A small loudspeaker in a toy's back must be held down in its seat without rattling. It weighs 5 g and is 27 mm across and 5.5 mm high, with a 16 mm magnet at its back, and a shallow cup already centres it. Two screw posts, 4.8 mm across and 38 mm apart, stand on either side in line with the speaker's middle, and end 0.2 mm below the magnet's back; they take 2.3 mm tapping screws with 4.4 mm heads. The toy uses one, 100,000 a year.

The posts stop 0.2 short of the magnet, so a straight strap bends by that much when it is screwed down, and the bend is the clamping force. I make it 8 wide and 46 long in moulded ABS, 1.5 thick, with a flat face on the magnet.

Two ribs on the other face, 1.2 wide and 1.5 high, stiffen it. With them the section has about 9 mm⁴, against 2.25 for the bare plate. The strap bears on the magnet's edges, 11 from the screws' centres. Were its ends free to tilt, a bend of 0.2 would press with some 5 N; but the screws hold them flat on the posts, and with ABS at 2200 MPa that makes up to about 27 N, less whatever the posts give way. The stress is then up to 24 MPa in the bare plate beside the posts, a strain of 1.1 %. ABS stands that, but it creeps, and the strap may lose half of its push or more. The speaker weighs 5 g, or 0.05 N, so even a tenth of the push, 2.7 N, is plenty.

The ribs end 4 short of each screw's centre, which leaves room for the heads. Everything draws in one direction.

CAD program (build123d, mm):

```python
"""Speaker clamp."""

from functools import cache
from build123d import *

WALL = 1.5
CLEAR_D = 2.5
PLAN = Plane.XY
SPEAKER_SCREWS = 38


@cache
def make_speaker_clamp():
    """A ribbed strap across the speaker's magnet"""
    with BuildPart() as strap:
        with BuildSketch():
            SlotCenterToCenter(SPEAKER_SCREWS, 8)
            with GridLocations(SPEAKER_SCREWS, 1, 2, 1):
                Circle(CLEAR_D / 2, mode=Mode.SUBTRACT)
        extrude(amount=WALL)
        with BuildSketch(PLAN.offset(WALL)):
            with GridLocations(1, 5, 1, 2):
                Rectangle(SPEAKER_SCREWS - 8, 1.2)
        extrude(amount=1.5, taper=2)
    return strap.part


result = make_speaker_clamp()
```
